A low transport vehicle carries its batteries in a bay slung between two longitudinal beams. I need the wall that closes each end of this bay and hangs its floor from the beams.

Heights are above the ground. The beams' inner faces are 480 mm apart, and the beams reach from 414 to 594 mm. The deck lies on top at 594. The bay floor is 8 mm plate, 988 mm long from wall to wall, with its underside at 106, and it butts against the wall's face. Nothing may hang below 80.

Floor and packs weigh about 260 kg, half on each wall; allow double for jolts. Cables and hoses pass lengthwise between 440 and 570 mm, on both sides of the centre, and must be able to go in with their plugs on. Indoor use. We need 40 a year.

The wall is a flat web between two beams, so I laser-cut it from 12 mm S355 and weld it in. At 40 a year any opening costs only cutting time.

It is 480 mm wide and runs from 100 to 594 mm. The lower edge stands 6 mm below the floor plate, which leaves a ledge for the weld.

Two windows of 190 × 136 mm, with 15 mm corners, let the cables through from 438 to 574. They leave a 50 mm post in the middle and a 20 mm strip under the deck.

A third opening, 360 × 190 mm, takes out about 6 kg. The floor hangs on the 60 mm legs beside it: doubled, 2.6 kN over two legs of 60 × 12 mm is about 2 MPa of tension. The floor also bends them as it sags: clamped at both walls, it brings at most 5.1 kN × 988 mm / 12 = 420 N m to each. Two legs of 60 × 12² / 6 = 1440 mm³ take that at about 146 MPa, well under the 355 MPa at which S355 yields. A 43 mm chord remains between this opening and the windows and ties the legs together.

The part in CadQuery (millimetres):

```python
"""Bay bulkhead, drawn flat: x runs across from the middle between the beams, y is the height above the ground, z the thickness."""

import cadquery as cq

DECK_Z = 600
DECK_T = 6
FRAME_TOP = DECK_Z - DECK_T
BEAM_X = 280
BEAM_W = 80
BEAM_IN = BEAM_X - BEAM_W / 2
WEB_T = 12
WINDOW_X, WINDOW_Z, WINDOW_L, WINDOW_H, WINDOW_R = 120, 506, 190, 136, 15
FRAME_Z = 100


bottom = FRAME_Z
end = BEAM_IN

# cable ways
windows = (
    cq.Workplane("XY")
    .pushPoints([(-WINDOW_X, WINDOW_Z), (WINDOW_X, WINDOW_Z)])
    .rect(WINDOW_L, WINDOW_H)
    .extrude(WEB_T)
    .edges("|Z")
    .fillet(WINDOW_R)
)

opening = (
    cq.Workplane("XY")
    .center(0, 300)
    .rect(360, 190)
    .extrude(WEB_T)
    .edges("|Z")
    .fillet(40)
)

web = (
    cq.Workplane("XY")
    .center(0, (bottom + FRAME_TOP) / 2)
    .rect(2 * end, FRAME_TOP - bottom)
    .extrude(WEB_T)
    .cut(windows)
    .cut(opening)
)

result = web
```
